The base of a powered thumb swings through 90 degrees on a short shaft, and this wheel turns that shaft. The driving worm is hardened steel with one start, module 0.7, 8.2 mm pitch diameter and a lead angle of 4.9 degrees. Its axis passes 12.5 mm from the shaft's, square to it. Where the wheel sits, the shaft is 5.97 mm across with two flats 4.57 mm apart. The wheel goes in from the side, the shaft is then pushed through it, and play between the two would be felt at the thumb's tip. The slot in the housing is 5.4 mm wide. The motor can push with up to 1.2 N m, and the worm also holds the thumb when it is off. Grease stays in place under a rubber boot. We build 400 hands a year, with one wheel in each.

Twice 12.5 mm less the worm's 8.2 leaves a pitch diameter of 16.8 mm, or 24 teeth. The 1.2 N m then puts 143 N on the mesh. The teeth are hobbed straight through at the worm's 4.9 degrees, with no throat, so the wheel need not be centred exactly on the worm. The price is contact at a point. That rules out bronze, so the wheel is 16MnCr5 with case-hardened teeth, and its wear still needs a life test.

Besides the 90 degrees of swing, the worm needs some teeth past the centre line at each end. A sector of 137 degrees gives both, and the rest is cut back to a hub of 5.5 mm radius. The face is 5 mm wide, which leaves 0.2 mm on each side of the slot.

The 6 mm bore has two flats 4.6 mm apart, which carry the torque. An M2.5 set screw through the hub presses on one of them and takes up the play.

CAD program (build123d, mm):

```python
"""Rotation wheel. Slides onto the shaft's two flats; a set screw takes up the play."""

import math
from build123d import *

MODULE = 0.5
BACKLASH = 0.02
WORM_MODULE, WORM_D, WORM_BACKLASH = 0.7, 8.2, 0.04
WORM_HELIX = math.degrees(math.atan(WORM_MODULE / WORM_D))
FLEX_TEETH = 36
TURN_TEETH = 24
TURN_SECTOR = (-31, 106)
WHEEL_FACE = 5
WHEEL_HUB_R = 5.5
WHEEL_BORE = 6
WHEEL_FLATS = 4.6
WHEEL_SCREW_D = 2.5


def polar(r, degrees):
    return r * math.cos(math.radians(degrees)), r * math.sin(math.radians(degrees))


def polygon(*points):
    return Face(Wire.make_polygon([Vector(*p) for p in points]))


def belt(*wheels):
    """The face inside a belt laid anticlockwise round wheels (x, y, radius): 0 is a corner, a negative radius a hollow."""
    pairs = list(zip(wheels, wheels[1:] + wheels[:1]))
    ways = [math.degrees(math.atan2(b[1] - a[1], b[0] - a[0]) - math.acos((a[2] - b[2]) / math.dist(a[:2], b[:2]))) for a, b in pairs]
    on = lambda wheel, way: Vector(*wheel[:2]) + Vector(*polar(wheel[2], way))
    edges = []
    for (a, b), before, way in zip(pairs, ways[-1:] + ways, ways):
        wrap = (way - before) % 360 if a[2] > 0 else -((before - way) % 360)
        if a[2]:
            edges.append(Edge.make_three_point_arc(on(a, before), on(a, before + wrap / 2), on(a, way)))
        edges.append(Edge.make_line(on(a, way), on(b, way)))
    return Face(Wire(edges))


def either(half):
    return -half, half


def flatted(d, low, high):
    """A circle cut off at x = low and x = high: a D or double D."""
    return (Face(Wire.make_circle(d / 2)) & polygon((low, -d), (high, -d), (high, d), (low, d))).faces()[0]


def teeth(count, module=MODULE, backlash=BACKLASH):
    """An involute wheel's outline, 20 degrees, with a tooth on +x."""
    pitch = module * count / 2
    base, root, tip = pitch * math.cos(math.radians(20)), pitch - 1.25 * module, pitch + module
    unwound = lambda r: math.tan(math.acos(min(base / r, 1))) - math.acos(min(base / r, 1))
    half = lambda r: math.degrees((math.pi * module / 2 - backlash) / (2 * pitch) + unwound(pitch) - unwound(r))
    edges, step, foot = [], 360 / count, pitch - 0.8 * module
    for k in range(count):
        up, down = ([polar(r, k * step + side * half(r)) for r in (foot, pitch, tip)] for side in (-1, 1))
        edges += [Edge.make_three_point_arc(*up), Edge.make_line(up[2], down[2]), Edge.make_three_point_arc(*down[::-1]),
                  Edge.make_three_point_arc(down[0], polar(root, (k + 0.5) * step), polar(foot, (k + 1) * step - half(foot)))]
    return Face(Wire(edges))


def wheel_seat():
    return flatted(WHEEL_BORE, *either(WHEEL_FLATS / 2))


def sector(count, ends):
    """What is kept of a worm wheel: the hub, and the teeth between two angles. Only a wheel with FLEX_TEETH teeth is hollowed beside the hub; this one is not."""
    tip, hollow = WORM_MODULE * (count / 2 + 1), [(*polar(WHEEL_HUB_R + 2.5, ends[0] - 26), -2)] * (count == FLEX_TEETH)
    return belt((0, 0, WHEEL_HUB_R), *hollow, (*polar(tip, ends[0]), 0), *[(*polar(tip + 5, a), 0) for a in (ends[0] + 15, sum(ends) / 2, ends[1] - 15)],
                (*polar(tip, ends[1]), 0))


def worm_wheel(count, ends):
    """Hobbed straight through, and case-hardened for the 1750 to 2200 MPa of its point contact, instead of throated in bronze"""
    half = WHEEL_FACE / 2
    twist = math.degrees(WHEEL_FACE * math.tan(math.radians(WORM_HELIX)) / (WORM_MODULE * count / 2))
    with BuildPart() as piece:
        add(Solid.extrude_linear_with_rotation(Pos(0, 0, -half) * Rot(0, 0, -twist / 2) * teeth(count, WORM_MODULE, WORM_BACKLASH), (0, 0, -half), (0, 0, WHEEL_FACE), twist))
        extrude(sector(count, ends), WHEEL_FACE, both=True, mode=Mode.INTERSECT)
    return piece.part


BACKWARD = Rot(0, -90, 0)

blank = worm_wheel(TURN_TEETH, TURN_SECTOR)
with BuildPart() as piece:
    add(blank)
    extrude(wheel_seat(), WHEEL_FACE, both=True, mode=Mode.SUBTRACT)
    with Locations(Pos(-WHEEL_HUB_R, 0, 0) * BACKWARD):
        Hole(WHEEL_SCREW_D / 2, WHEEL_HUB_R)

result = piece.part
```
